- Covers the starboard upper front quarter of a cargo drone's body.
- Datum: centre line x = 0 (distances to starboard), y aft, z up.
- Shape at the skin's inner face, as y: half width / side-edge height / crown height. 2: 20 / 329 / 343. 448: 470 / 374 / 478. 817: 639 / 394 / 522. 1,283: 755 / 405 / 549. 1,820: 850 / 404 / 552.
- Neighbours: a nose block inside, y = 2 to 12; the port panel at x = 0; the rear panel at y = 1,991; a 14 mm lap strap inside the side edge; frames at y = 281, 651, 881, 1,103 and 1,451; a keel at x = 330, bonded from y = 641 to 773; four bonded tabs that take the nose cover's screws.
- Nose cover corners (x, y): (305, 320), (400, 624), (150, 610).
- Hatch edge: (412, 795), (505, 1,220), (572, 1,730), continuing aft.
- Both covers need a 1 mm gap.
- Air pressure 3.0 kPa; rain and sun.
- 12 a year.

This is a large, lightly loaded, double-curved shell, so mass per area matters most. I form it from 0.6 mm 5052-H32, at 1.6 kg/m². The alloy forms well and can be welded to the panels beside and behind it.

The side edge lies on the body's widest line. No part of the panel curls back under itself, so it lifts straight off a die. The blank is laser-cut and trimmed after forming, and for 12 a year the die then needs no cutting edges.

The panel stops 0.1 mm short of y = 1,991, half of a 0.2 mm weld gap. Both cover openings are the covers' outlines grown by 1 mm. The hatch opening leaves only a side strip aft of y = 794, held by the frames and the lap strap. I add no flanges, since the frames, keel, strap and cover tabs are bonded to the smooth inside.

On its own, the hatch edge is too limp. From the frame at y = 1,451 to the next one, at y = 2,021 behind the joint, it runs free for 570 mm. At 3.0 kPa a flat 0.6 mm strip tied at both ends bows about 7 mm over that length, and the shell's curve takes off only part of it. A lip folded from the same thin sheet would buckle, so I ask the frames' designer for a separate aluminium angle of 20 x 30 x 1.5 mm under this edge, its 30 mm leg pointing down. The panel relies on it, but the model still lacks this angle; it must be added before the panel is made.

The angle comes in three lengths between the frames, from y = 881 to 2,021, and weighs 0.22 kg in all. It is rolled to the skin, which rises 5 mm over the longest length. In plan each length is straight and stands up to 14 mm outboard of the edge, clear of the opening. It is bonded on after welding, with the weld bead dressed flush under it, and cleats tie its ends to the frames once the deck is down. This panel's smooth inside needs no change for it.

The angle carries half of the 270 mm wide side strip, 0.003 x 135 = 0.4 N/mm. With a second moment of area of 6,900 mm⁴ it bows 5 x 0.4 x 570⁴ / (384 x 70,000 x 6,900) = 1.1 mm.

CAD program (CadQuery, mm):

```python
"""Fore deck starboard. Port is +x here, so the panel lies at negative x."""

import math
from functools import cache
import cadquery as cq

Z = cq.Vector(0, 0, 1)
SKIN = 0.6
SEAM = 1.0  # gap round hatches and doors
HULL = [(2, 20, 343, 329, 315, 0), (25, 110, 377, 333, 292, 2), (170, 285, 434, 349, 206, 14), (430, 470, 477, 374, 141, 24),
        (800, 652, 526, 396, 87, 30), (1270, 755, 553, 407, 42, 32), (1820, 860, 558, 405, 58, 28), (2370, 905, 524, 396, 128, 16),
        (2960, 935, 473, 384, 180, 4), (3470, 867, 402, 366, 225, 2), (3890, 657, 378, 358, 285, 1), (4130, 465, 377, 361, 325, 0),
        (4230, 300, 377, 364, 351, 0)]
CHINE_T, CROWN_T = 7, 12  # places round a half section
NOSE_Y = HULL[0][0]
SPLICE_Y = 1991
BUTT = 0.2  # gap between two panels
HATCH = [(412, 795, 70), (505, 1220, 2000), (572, 1730, 2000), (582, 2270, 200), (490, 2420, 120), (250, 2442, 800)]
NOSE_PANEL = [(305, 320, 50), (400, 624, 40), (150, 610, 1000)]


def bend(before, corner, after, radius):
    """Start, middle and end of the arc that rounds a corner."""
    u, v = (before - corner).normalized(), (after - corner).normalized()
    half = math.acos(max(u.dot(v), -1)) / 2
    reach = radius / math.tan(half)
    return corner + u * reach, corner + (u + v).normalized() * (radius / math.sin(half) - radius), corner + v * reach


def outline(corners):
    """A closed outline through corners (x, y, radius)."""
    points = [cq.Vector(x, y) for x, y, _ in corners]
    arcs = [bend(points[k - 1], points[k], points[(k + 1) % len(points)], c[2]) for k, c in enumerate(corners)]
    last = arcs[-1][2]
    wire = cq.Workplane("XY").moveTo(last.x, last.y)
    for start, middle, end in arcs:
        wire = wire.lineTo(start.x, start.y).threePointArc(middle, end)
    return wire.close()


def both_sides(half):
    """An outline from its port half."""
    return [*half, *((-c[0], *c[1:]) for c in reversed(half))]


def grown(corners, gap):
    """A counter-clockwise outline, larger by a gap all round."""
    points, result = [cq.Vector(*c[:2]) for c in corners], []
    for k, (p, c) in enumerate(zip(points, corners)):
        a, b = (p - points[k - 1]).normalized().cross(Z), (points[(k + 1) % len(points)] - p).normalized().cross(Z)
        q = p + (a + b) * (gap / (1 + a.dot(b)))
        result.append((q.x, q.y, c[2] + gap * math.copysign(1, a.cross(b).z)))
    return result


def between(a, b, f):
    return tuple(p + (q - p) * f for p, q in zip(a, b))


def steps(a, b, count):
    return [a + (b - a) * k / count for k in range(count + 1)]


def solve(f, a, b):
    """Where f changes its sign between a and b."""
    p, q = f(a), f(b)
    for _ in range(60):
        m = b - q * (b - a) / (q - p)
        r = f(m)
        if abs(r) < 1e-5:
            break
        a, p = (b, q) if r * q < 0 else (a, p / 2)
        b, q = m, r
    return m


def blend(points, t):
    """The point of a cubic B-spline with these control points at t."""
    k = min(max(int(t), 0), len(points) - 4)
    f = t - k
    shares = ((1 - f) ** 3, 3 * f ** 3 - 6 * f * f + 4, -3 * f ** 3 + 3 * f * f + 3 * f + 1, f ** 3)
    return tuple(sum(s * c for s, c in zip(shares, column)) / 6 for column in zip(*points[k:k + 4]))


def half_section(y, w, crown, chine, belly, groove):
    """Control points from the belly over the chine to the crown."""
    up, down = crown - chine, chine - belly
    lip, shoulder, bilge = 0.38 * up * down / (up + down), up * w / (w + 2 * up), down * w / (w + 2 * down)
    side = w - groove
    points = [(0, -down), (0.31 * w, -down), (0.62 * w, -0.93 * down), (side - 0.32 * bilge, -0.71 * down), (side - 0.03 * bilge, -0.41 * down),
              (side, -1.35 * lip), (w, -lip), (w, 0), (w, lip), (w - 1.05 * shoulder, 0.68 * up), (0.68 * w, 0.9 * up), (0.34 * w, up), (0, up)]
    points = [(-points[1][0], -down), *points, (-points[-2][0], up)]
    return [(x, y, chine + z) for x, z in points]


ROWS = [half_section(*row) for row in HULL]
NET = [[between(b, a, 2) for a, b in zip(ROWS[0], ROWS[1])], *ROWS, [between(b, a, 2) for a, b in zip(ROWS[-1], ROWS[-2])]]
NET_Y = [(row[0][1],) for row in NET]


def row_at(y):
    return solve(lambda v: blend(NET_Y, v)[0] - y, -0.2, len(HULL) - 0.8)


@cache
def station(y):
    """The control points of the body's section at y."""
    v = row_at(y)
    return [blend(column, v) for column in zip(*NET)]


def hull(y, t, out=0.0):
    """A point of the port half at y, out from the inside of the skin."""
    x, _, z = blend(station(y), t)
    if not out:
        return cq.Vector(x, y, z)
    n = hull_normal(y, t)
    return cq.Vector(x, y, z) + cq.Vector(n.x, 0, n.z) * (out / (n.x ** 2 + n.z ** 2))


def hull_normal(y, t):
    return (hull(y + 1, t) - hull(y - 1, t)).cross(hull(y, t + 0.01) - hull(y, t - 0.01)).normalized()


def curve(points):
    return cq.Edge.makeSpline(points, parameters=list(range(len(points))))


def lofted(bands):
    """A solid lofted through bands; a band is two rows of points, joined at their ends."""
    pairs = [(curve(a), curve(b)) for a, b in bands]
    wires = [cq.Wire.assembleEdges([a, cq.Edge.makeLine(a.endPoint(), b.endPoint()), b, cq.Edge.makeLine(b.startPoint(), a.startPoint())])
             for a, b in pairs]
    ends = [cq.Face.makeRuledSurface(*pairs[k]) for k in (0, -1)]
    sides = [f for f in cq.Solid.makeLoft(wires).Faces() if f.geomType() != "PLANE"]
    return cq.Solid.makeSolid(cq.Shell.makeShell(ends + sides))


def hull_stations(y0, y1):
    """Sections from y0 to y1, closer where the body turns."""
    a, b = row_at(y0), row_at(y1)
    vs = steps(a, b, max(round(3 * (b - a)), 5))
    return [y0, *(round(blend(NET_Y, v)[0], 1) for v in ((vs[0] + vs[1]) / 2, *vs[1:-1], (vs[-2] + vs[-1]) / 2)), y1]


def hull_bands(y0, y1, t0, t1, thickness=SKIN):
    """Bands of the body's skin."""
    ts = steps(t0, t1, round(4 * (t1 - t0)))
    return [[[hull(y, t, out) for t in ts] for out in (0, thickness)] for y in hull_stations(y0, y1)]


def opening(half):
    """The room for a hatch or door, with its seam."""
    return outline(grown(both_sides(half), SEAM)).extrude(600)


def make_fore_deck_port():
    skin = lofted(hull_bands(NOSE_Y, SPLICE_Y - BUTT / 2, CHINE_T + 0.003, CROWN_T - 0.0004))
    return cq.Workplane(obj=skin).cut(opening(HATCH)).cut(opening(NOSE_PANEL))


def make_fore_deck_starboard():
    return make_fore_deck_port().mirror("YZ")


result = make_fore_deck_starboard()
```
